A sensor boom swings under a survey drone on a 5.95 mm pin, and this bracket carries the pin. Origin: the pin's axis at mid-width, y rearward, z up. The bracket hangs from a flat lid at z = 43, which has 3.4 mm holes at x = ±20, y = -6 and 42.

The pin runs in two pressed bushes with a seat 8.08 mm across and 6 mm long, and a flange 22 mm across and 1.5 mm thick. The boom's cheeks straddle the bracket, with inner faces at x = -29.5 and +30. Its crossbar, 12 mm thick, lies at y = 17 to 40 and may rise 3 degrees, onto a 3 mm rubber bumper at y = 33.

Fully down, two tails at x = ±37 land on rubber buffers, 12 mm across and 15 long, at y = -25, z = 24. They push up and rearward, 35 degrees from vertical, with 176 N each. A magnetometer hangs below, so the bracket must be non-magnetic. 60 a year.

The buffers stand outside the bracket's body, so their 353 N needs its own way to the lid. I give each side a wing with a pocket 3 mm deep, square to the tail's push. The wing runs up to the lid, so the push ends in compression against it and doesn't bend the bracket sideways.

The body is 56 mm wide, which with both bush flanges fills the space up to the left cheek and leaves 0.5 mm at the right. It is hollow above the pin, with 6 mm side walls. The bush seats are printed at 7.6 mm, then reamed to 8 mm from both sides, as a printed bore isn't accurate enough for a press fit. Printed at the finished 8 mm, they would leave the reamer no sure stock. They go 2 mm deeper than the bush, as the reamer's chamfered end doesn't cut to full size. The underside steps up to z = 14 to let the crossbar rise, with a small seat, tilted 3 degrees, for the bumper.

Four brass inserts take the lid's screws. Wings, tilted pockets and hollow in one non-magnetic piece make this a PA12 powder print.

The model, in build123d:

```python
"""Root bracket."""

import math
from build123d import *

DOWN = (0, 0, -1)
RIGHT = (1, 0, 0)
SIDES = (1, -1)
INSERT_D = 4
INSERT_HOLE = 7.5
BOSS_D = 9
ARM_Z = 210
PLATE_T = 1.5
BAY_H = 38
BAY_Z = ARM_Z - BAY_H / 2
BELLY_Z = BAY_Z - PLATE_T
DAMPER_T = 3
BOX_H = 63
BOX_TOP = BELLY_Z - DAMPER_T
BOX_Z = BOX_TOP - BOX_H
LID_Z = BOX_Z - PLATE_T
ROOT_Z = 79
ROOT_RANGE = (-60, 3)
BUSH_D = 8
BUSH_PRINT = 7.6  # the bush seats are printed undersize, then reamed to BUSH_D
BUSH_L = 6
BRACKET_W, BRACKET_BACK, BRACKET_STEP, ROOT_R, BRACKET_SCREWS = 56, 50, 14, 13, ((-20, -6), (20, -6), (-20, 42), (20, 42))
TAIL_ANGLE, TAIL_R, TAIL_FACE, BUFFER_D, BUFFER_L, BUFFER_SEAT = 205, 34, 5, 12, 15, 3  # the yoke's tails land on two buffers
YOKE_BAR_T = 12
ROD_X = 37
BUMPER_Y, BUMPER_H = 33, 3


def toward(at, way):
    """A place whose z axis points the given way."""
    return Location(Plane(origin=at, z_dir=way))


def peg(at, way, d, length, mode=Mode.ADD):
    add(Solid.make_cylinder(d / 2, length, Plane(origin=at, z_dir=way)), mode=mode)


def bore(at, way, d, depth):
    peg(at, way, d, depth, Mode.SUBTRACT)


def lead_in(at, way, d, size=0.5):
    add(Solid.make_cone(d / 2 + size, d / 2, size, Plane(origin=at, z_dir=way)), mode=Mode.SUBTRACT)


def block(x, y, z, mode=Mode.ADD):
    """A box between two values on each axis."""
    (x0, x1), (y0, y1), (z0, z1) = sorted(x), sorted(y), sorted(z)
    add(Solid.make_box(x1 - x0, y1 - y0, z1 - z0, Plane((x0, y0, z0))), mode=mode)


def span(size, middle=0):
    return middle - size / 2, middle + size / 2


def turned(x, y, angle):
    return tuple(Vector(x, y).rotate(Axis.Z, angle))[:2]


def outline(points):
    """A face through corners (x, y) or (x, y, radius)."""
    spots, runs, edges = [Vector(p[0], p[1]) for p in points], [], []
    for k, p in enumerate(spots):
        r = points[k][2] if len(points[k]) > 2 else 0
        a, b = (spots[k - 1] - p).normalized(), (spots[(k + 1) % len(spots)] - p).normalized()
        half = math.acos(a.dot(b)) / 2
        runs.append((p + a * (r / math.tan(half)), p + (a + b).normalized() * (r / math.sin(half) - r), p + b * (r / math.tan(half))) if r else (p,))
    for k, run in enumerate(runs):
        if (run[0] - runs[k - 1][-1]).length > 1e-6:
            edges.append(Edge.make_line(runs[k - 1][-1], run[0]))
        if len(run) == 3:
            edges.append(Edge.make_three_point_arc(*run))
    return Face(Wire(edges))


def slab(w, l, t, r=0):
    with BuildPart() as body:
        with BuildSketch():
            RectangleRounded(w, l, r) if r else Rectangle(w, l)
        extrude(amount=t)
    return body.part


def tail_spot(along, across, angle=0):
    """(y, z) of a place on the yoke's tail, with the boom at that angle; across is toward the buffer."""
    return turned(along, -across, TAIL_ANGLE + angle)


def buffer_seat(side):
    """The floor of a buffer's pocket; z points at the tail."""
    floor, face = (Vector(side * ROD_X, *tail_spot(TAIL_R, TAIL_FACE + rise, ROOT_RANGE[0])) for rise in (BUFFER_L, 0))
    return toward(floor, face - floor)


top, bar = LID_Z - ROOT_Z, YOKE_BAR_T / 2
with BuildPart() as bracket:
    with BuildSketch(Plane.YZ):
        Circle(ROOT_R)
        add(outline([(-ROOT_R, 0), (ROOT_R, 0), (ROOT_R, BRACKET_STEP, 3), (BRACKET_BACK - 9, BRACKET_STEP, 2), (BRACKET_BACK - 9, top - 9), (BRACKET_BACK, top - 4), (BRACKET_BACK, top), (-ROOT_R, top)]))
    extrude(amount=BRACKET_W / 2, both=True)
    block(span(BRACKET_W - 12), (-ROOT_R + 3, BRACKET_BACK - 12), (BRACKET_STEP + 3, top), Mode.SUBTRACT)  # hollow
    inner, outer = (tail_spot(TAIL_R + s * (BUFFER_D / 2 + 3), TAIL_FACE + BUFFER_L - BUFFER_SEAT, ROOT_RANGE[0]) for s in (-1, 1))
    for s in SIDES:  # wings that back the buffers against the lid
        with BuildSketch(Plane.YZ.offset(s * (BRACKET_W / 2 - 6))):
            add(outline([outer, inner, (6, top - 5), (6, top), (outer[0], top)]))
        extrude(amount=s * (ROD_X + BUFFER_D / 2 + 8 - BRACKET_W / 2))
        add(buffer_seat(s) * Solid.make_cylinder(BUFFER_D / 2 + 0.2, BUFFER_SEAT + 1), mode=Mode.SUBTRACT)
    add(Rot(ROOT_RANGE[1], 0, 0) * Pos(0, BUMPER_Y, bar + BUMPER_H) * slab(14, 14, 4.5, 3))  # the bumper's seat
    for x, y in BRACKET_SCREWS:
        block(span(BOSS_D, x), span(BOSS_D, y), (BRACKET_STEP + 1 if y < 0 else top - 9, top))
        bore((x, y, top), DOWN, INSERT_D, INSERT_HOLE)
    bore((-BRACKET_W / 2, 0, 0), RIGHT, 6.6, BRACKET_W)
    for s in SIDES:
        bore((s * BRACKET_W / 2, 0, 0), (-s, 0, 0), BUSH_PRINT, BUSH_L + 2)  # with room for the reamer's chamfered end
        lead_in((s * BRACKET_W / 2, 0, 0), (-s, 0, 0), BUSH_D, 0.4)

result = bracket.part
```
